This hollow shaft is the rotor of a robot's waist drive: it links motor, brake and gear. Three go into each robot, so 600 a year. Positions run along the axis from the gear end:

- 0 to 6.35 mm: wave generator, 8 mm D-shaped bore, its flat 3.52 mm from the axis
- 8.35 to 13.35: ball bearing 10 x 19 x 5, inner ring 12.9 mm outside
- 15.35 to 30.35: magnet rotor, 14 mm bore, bonded, slid on from the far end
- 30.35 to 40.35: brake hub, 12.5 mm D-shaped bore, flat 5.62 mm from the axis
- 49.85 to 54.85: a second bearing of the same size
- 57.25 to 58.85: encoder ring magnet, 8 mm bore

A 4 mm rod, which turns at the output's speed, runs through the middle and carries another encoder magnet. Motor torque reaches 1.3 N m, the brake holds 1.1 N m, and speed reaches 5,600 rpm.

Everything on this shaft is round and concentric, so it is turned, and only the two drive flats are milled. Stainless 303 cuts freely and is hardly magnetic, so it doesn't short-circuit the encoder magnets' fields.

The diameters fall from a 15.6 mm collar toward both ends. Rotor, brake hub and rear bearing therefore slide on from one side, the front bearing and wave generator from the other. The rotor stops against the collar. The front bearing meets a 12.5 mm shoulder, which stays below its 12.9 mm inner ring.

Both journals are 10.01 mm for a light press. Bonded seats are 0.02 mm a side under their bores. The 5 mm bore leaves the rod 0.5 mm all round.

The gear seat is weakest, with 1 mm of wall under its flat. Taken as a 7 mm tube, it sees 1,300 x 3.5 / 174 = 26 MPa in shear.

The model, in OpenSCAD:

```openscad
// Waist rotor shaft. Its axis is z, counted from the drive's output face; the gear end lies at z = 20.65.

$fn = 96;
eps = 0.01;

BEARING_PRESS = 0.01;
GLUE = 0.02;  // gap of a bonded seat, a side

// strain wave gear set
gear_length = 17;
wave = 6.35;  // width of the wave generator

// joint module
stack = 15;
floor_z = 10;  // where the cup sits on the output ring
barrel_end = 74.5;
spline_end = floor_z + gear_length;
front_bearing = spline_end + 2;
stack_start = spline_end + 9;

// radii
SHAFT_BORE = 2.5;
GEAR_SEAT = 4;
BEARING_SEAT = 5;
SHAFT_SHOULDER = 6.25;
ROTOR_SEAT = 7;
ROTOR_COLLAR = 7.8;

BEARING_WIDTH = 5;
SHIELD_SPIGOT = 4;
RING_Z = 3.4;
RING_HEIGHT = 1.6;

// drive flats of the rotor shaft, from its axis
GEAR_FLAT = 3.5;
BRAKE_FLAT = 5.6;

gear = GEAR_SEAT - GLUE;
journal = BEARING_SEAT + BEARING_PRESS / 2;
rotor = ROTOR_SEAT - GLUE;
brake = SHAFT_SHOULDER - GLUE;
shoulder = front_bearing + BEARING_WIDTH;
start = spline_end - wave;
rear = barrel_end - SHIELD_SPIGOT;
end = barrel_end + RING_Z + RING_HEIGHT;
rotor_end = stack_start + stack;
ring = end - RING_HEIGHT;
chamfer = 0.3;

module turned_shaft() {
    rotate_extrude()
        polygon([
            [SHAFT_BORE, start],
            // wave generator seat
            [gear - chamfer, start], [gear, start + chamfer],
            [gear, spline_end],
            // front bearing
            [journal - chamfer, spline_end], [journal, spline_end + chamfer],
            [journal, shoulder],
            [SHAFT_SHOULDER, shoulder], [SHAFT_SHOULDER, shoulder + 1],
            // rotor
            [ROTOR_COLLAR, shoulder + 1], [ROTOR_COLLAR, stack_start],
            [rotor, stack_start],
            [rotor, rotor_end - chamfer], [rotor - chamfer, rotor_end],
            // brake
            [brake, rotor_end],
            [brake, rear - chamfer], [brake - chamfer, rear],
            // rear bearing
            [journal, rear],
            [journal, ring - chamfer], [journal - chamfer, ring],
            // ring seat
            [gear, ring],
            [gear, end - chamfer], [gear - chamfer, end],
            [SHAFT_BORE, end]
        ]);
}

// Removes all beyond x, from z = 0 up.
module flat(x, height) {
    translate([x, -ROTOR_COLLAR, 0])
        cube([ROTOR_COLLAR, 2 * ROTOR_COLLAR, height]);
}

difference() {
    turned_shaft();

    translate([0, 0, spline_end])
        mirror([0, 0, 1])
            flat(GEAR_FLAT, wave + eps);

    translate([0, 0, rotor_end])
        flat(BRAKE_FLAT, rear - rotor_end + eps);
}
```
